- The moving backbone of a detector lift; it hangs from two guide blocks and may point in any direction.
- Datum: the plate's rear face, middle line y = 0, heights z.
- Two size 20 guide rails lie on the rear face at y = ±65, from z 611 to 1,048, each with seven M5 screws at 60 mm pitch from z 649.5. Something must stop the blocks at the rails' ends.
- A drive tongue, 10 mm thick, meets the rear face at y = 0 with M5 threads at z 974 and 987.
- A 12 mm foot plate, 176 mm wide, closes the lower end at z 592.
- Cables of 6, 5 and 4 mm pass from behind near z 980. A front cover needs four fixings.
- Moving mass 20 kg; about 150 N of it acts up to 0.5 m from the blocks.
- 200 a year.

A flat plate does this job, so it is laser-cut from 12 mm 6061-T6, milled square at its lower edge, drilled, tapped and anodised. As cut, that edge may lean by 0.2 mm in 12, which would tilt the foot plate by 1 degree. The worst bending is 150 N × 0.5 m = 75 N·m. Across the section with the cable hole that gives about 20 MPa, before the steel rails help.

The thickness comes from the lower edge, where four M6 threads hold the foot plate. In 12 mm they keep 3 mm of metal on each side.

Four M10 screws beyond the rails' ends serve as stops: their 16 mm heads catch the blocks. These heads reach from z 595 to 1,064, so the plate runs from 592 to 1,066. It is 176 mm wide, to match the foot.

A 20 mm hole at y = 30, z = 980 passes the cables beside the drive tongue, and four M5 threads take the cover's pillars. On sharp rims the cables would chafe as the lift moves, so both rims are rounded to 2 mm before the plate is anodised.

CAD program (FreeCAD, mm):

```python
"""Column plate. Its rear face lies at x = -98, and its front looks toward +x."""

import FreeCAD as App
import Part
from FreeCAD import Vector

X = Vector(1, 0, 0)
Z = Vector(0, 0, 1)
SIDES = (-1, 1)
DETECTOR_LIFT = (-325, 20)
PITCH = {3: 0.5, 4: 0.7, 5: 0.8, 6: 1, 8: 1.25, 10: 1.5, 12: 1.75, 16: 2, 20: 2.5}
CLEARANCE = {3: 3.4, 4: 4.5, 5: 5.5, 6: 6.6, 8: 9, 10: 11, 12: 13.5, 16: 17.5}
CAP_HEAD = {3: 5.5, 4: 7, 5: 8.5, 6: 10, 8: 13, 10: 16, 12: 18, 16: 24}
GUIDE_20 = dict(rail=20, rail_high=18, high=30, wide=44, long=92, across=32, along=50, screw=5, pitch=60)
BRACKET_FRONT = -128
NUT_Z = 967
LIFT_RAIL_Y, LIFT_BLOCK_Z, COLUMN_Z, COLUMN_HALF, PLATE = 65, 677, (592, 1066), 88, 12
COLUMN_X = BRACKET_FRONT + GUIDE_20["high"]


def bore(at, along, d, depth, through=True):
    """A drilled hole; through says that it ends in the open."""
    lead = 0.6
    return Part.makeCylinder(d / 2, depth + lead + 0.6 * through, at - along * lead, along)


def rail_holes(guide, long):
    count = int((long - 30) // guide["pitch"])
    return [guide["pitch"] * (k - count / 2) for k in range(count + 1)]


LIFT_STOPS = (LIFT_BLOCK_Z - GUIDE_20["long"] / 2 - DETECTOR_LIFT[1], LIFT_BLOCK_Z + GUIDE_20["long"] / 2 - DETECTOR_LIFT[0])
LIFT_RAIL = LIFT_STOPS[1] - LIFT_STOPS[0]
LIFT_RAIL_SCREWS = [Vector(COLUMN_X, s * LIFT_RAIL_Y, sum(LIFT_STOPS) / 2 + z) for s in SIDES for z in rail_holes(GUIDE_20, LIFT_RAIL)]
LIFT_STOP_SCREWS = [Vector(COLUMN_X, k * (LIFT_RAIL_Y - 19), z + s * CAP_HEAD[10] / 2) for z, s in zip(LIFT_STOPS, SIDES) for k in SIDES]  # their heads end the stroke
COLUMN_WAY, WAY_RIM = (30, NUT_Z + 13), 2  # the cable hole's y and z, and the radius of its rims, on which the cables bend
TONGUE_SCREWS = [Vector(COLUMN_X, 0, NUT_Z + z) for z in (7, 20)]
COLUMN_COVER = [Vector(COLUMN_X, s * 35, z) for s in SIDES for z in (730, 1030)]
FOOT_SCREWS = [Vector(COLUMN_X + PLATE / 2, y, COLUMN_Z[0]) for y in (-75, -30, 30, 75)]


def make_column_plate():
    plate = Part.makeBox(PLATE, 2 * COLUMN_HALF, COLUMN_Z[1] - COLUMN_Z[0], Vector(COLUMN_X, -COLUMN_HALF, COLUMN_Z[0]))
    plate = plate.cut(bore(Vector(COLUMN_X, *COLUMN_WAY), X, 20, PLATE))
    # the cable hole comes first, so its rims are the only circles yet
    plate = plate.makeFillet(WAY_RIM, [e for e in plate.Edges if isinstance(e.Curve, Part.Circle)])

    holes = [bore(p, X, GUIDE_20["screw"], PLATE) for p in LIFT_RAIL_SCREWS]
    holes += [bore(p, X, 10, PLATE) for p in LIFT_STOP_SCREWS]
    holes += [bore(p, X, CLEARANCE[5], PLATE) for p in TONGUE_SCREWS]
    holes += [bore(p, X, 5, PLATE) for p in COLUMN_COVER]
    holes += [bore(p, Z, 6, 30 - PLATE + 2 * PITCH[6], through=False) for p in FOOT_SCREWS]
    return plate.cut(holes)


result = make_column_plate()
Part.show(result)
```
